- The top of a bagless dust separator: it gathers the cleaned air into one outlet and is the owner's grip for lifting the unit out.
- All heights are from the top of the squeezed gasket on the collar below, 1.4 mm above the collar's rim.
- Collar: 120 mm outside, bore 116 mm. A snap groove 0.75 mm deep has its hooking face 9.6 mm down. A 2 mm gasket, 122 mm outside, lies between the two parts.
- Filter under the cap: 108 mm across, top face 5 mm below the datum. The air pushes it upward.
- Outlet: a foam ring of 28 mm bore and 42 mm outside comes down on it from a lid, and needs a face 59 mm up.
- The unit lifts through a 125 mm hole in a deck 49 to 52 mm up.
- Clean dry air, indoors. 60,000 are needed a year.

I mould the cap in ABS as a stepped dome, 122 mm across its flange. It narrows to a neck 33 mm outside with a 28 mm bore, whose end is the sealing face at 59 mm. The 62 mm step below serves as a knob: under the 125 mm hole it leaves 31 mm all round for fingers.

A spigot 14 mm long enters the collar. Slits 2 mm wide free two arms, each 16 mm wide, whose barbs overlap the bore by about 0.55 mm. They spring in and hook into the groove, so the joint needs no screws. Two jaws in the mould form the barbs.

Eight radial ribs, 2 mm thick at the roof and 1.4 mm at their tips, reach down to the filter's top and hold it against the air, with open gaps between them for the flow. The dome's walls are 2 to 2.6 mm. The ribs' roots are as thick as the 2 mm roof, so shallow sinks will show above them; no seal lies there.

The part in FreeCAD (millimetres):

```python
"""Canister cap, upright. The brief's datum, the top of the squeezed gasket, lies at z = 420."""

import math
import FreeCAD as App
import Part
from FreeCAD import Vector

WALL = 2
DRAFT = 0.6
PLAY = 0.2
INSIDE_R = 1
COLLAR_D = 120
COLLAR_TOP_Z = 420
CAP_STEPS = [(122, 446), (62, 462), (44, 472), (33, 479)]  # diameter, top
SNAP_W = 16
SNAP_LONG = 14
SNAP_DEEP = 0.75
SNAP_SLIT = 2
CUP_FILTER_Z = (383, 393)
FINE_FILTER = (108, 22)
ORIGIN = Vector(0, 0, 0)
AXIS_Z = Vector(0, 0, 1)


def outline(corners):
    """A face in the XZ plane from (r, z) corners (a third number is that corner's own radius)."""
    points = [Vector(c[0], 0, c[1]) for c in corners]
    ends, arcs = [], []
    for i, corner in enumerate(corners):
        p = points[i]
        if len(corner) < 3:
            ends.append((p, p))
            arcs.append(None)
            continue
        u = (p - points[i - 1]).normalize()
        v = (points[(i + 1) % len(points)] - p).normalize()
        turn, radius = u.getAngle(v), corner[2]
        reach = radius * math.tan(turn / 2)
        start, end = p - u * reach, p + v * reach
        middle = p + (v - u).normalize() * (radius / math.cos(turn / 2) - radius)
        ends.append((start, end))
        arcs.append(Part.Arc(start, middle, end).toShape())
    edges = []
    for i, arc in enumerate(arcs):
        if arc:
            edges.append(arc)
        edges.append(Part.LineSegment(ends[i][1], ends[(i + 1) % len(ends)][0]).toShape())
    return Part.Face(Part.Wire(edges))


def spun(corners, start=0, arc=360):
    """A revolve of (r, z) or (r, z, fillet) corners."""
    return outline(corners).rotated(ORIGIN, AXIS_Z, start).revolve(ORIGIN, AXIS_Z, arc)


def rect(x0, x1, y0, y1, z):
    return Part.makePolygon([Vector(x0, y0, z), Vector(x1, y0, z), Vector(x1, y1, z), Vector(x0, y1, z), Vector(x0, y0, z)])


def prism(x0, x1, y0, y1, z0, z1):
    """The rectangle at z0, drawn out to z1 and narrowing on the way."""
    inset = abs(z1 - z0) * math.tan(math.radians(DRAFT))
    return Part.makeLoft([rect(x0, x1, y0, y1, z0), rect(x0 + inset, x1 - inset, y0 + inset, y1 - inset, z1)], True, True)


NECK_Z = CAP_STEPS[-1][1]
CAP_JOINT = (COLLAR_D / 2 - WALL, COLLAR_TOP_Z)


def make_canister_cap():
    (d0, z0), *steps = CAP_STEPS
    outer, inner, below = [], [(COLLAR_D / 2 - 2 * WALL, COLLAR_TOP_Z), (d0 / 2 - 5.4, z0 - WALL, 11)], z0
    for d, z in steps:
        outer += [(d / 2 + 0.2, below, INSIDE_R), (d / 2, z)]
        inner += [(d / 2 - WALL - 0.3, below - WALL), (d / 2 - WALL - 0.5, z - WALL, INSIDE_R) if z < NECK_Z else (d / 2 - WALL - 0.5, z)]
        below = z

    # The joint's spigot, its bore running on into the cap's own
    r, z = CAP_JOINT
    end, hook, skin = z - SNAP_LONG, z - SNAP_LONG + 4.4, r - 0.1 - PLAY
    spigot = [(r - 1.8, end), (r - 0.4, end), (r - PLAY, z, INSIDE_R)]
    slit_y = (SNAP_W + SNAP_SLIT) / 2
    shell = spun(
        [*spigot, (d0 / 2, COLLAR_TOP_Z), (d0 / 2, COLLAR_TOP_Z + WALL), (d0 / 2 - 2.4, COLLAR_TOP_Z + WALL, INSIDE_R), (d0 / 2 - 2.8, z0, 13), *outer, *inner[::-1]],
        start=math.degrees(math.asin(slit_y / r)),  # the seam falls in a slit
    )

    # Two snap arms
    barb = spun(
        [(r - 1, end + 0.4), (skin - 0.1, end + 0.4), (skin + SNAP_DEEP, hook - 1.4), (skin + SNAP_DEEP, hook - SNAP_DEEP + PLAY), (skin - 0.1, hook + PLAY + 0.1), (r - 1, hook + PLAY + 0.1)],
        start=-15,
        arc=30,
    )
    barb = barb.common(Part.makeBox(r + 2, SNAP_W - 0.8, SNAP_LONG, Vector(0, 0.4 - SNAP_W / 2, end)))
    barbs, slits = [], []
    for a in (0, 180):
        barbs.append(barb.rotated(ORIGIN, AXIS_Z, a))
        for side in (1, -1):
            y = side * slit_y
            slit = prism(r - 6, r + 2, y - SNAP_SLIT / 2, y + SNAP_SLIT / 2, end, z - 0.4)
            slits.append(slit.rotated(ORIGIN, AXIS_Z, a))

    # hold the filters down against the air
    rib = prism(30, 48, -1, 1, z0 - 1, CUP_FILTER_Z[1] + FINE_FILTER[1])
    ribs = [rib.rotated(ORIGIN, AXIS_Z, a) for a in range(0, 360, 45)]

    return shell.multiFuse(barbs + ribs).cut(slits)


result = make_canister_cap()
Part.show(result)
```
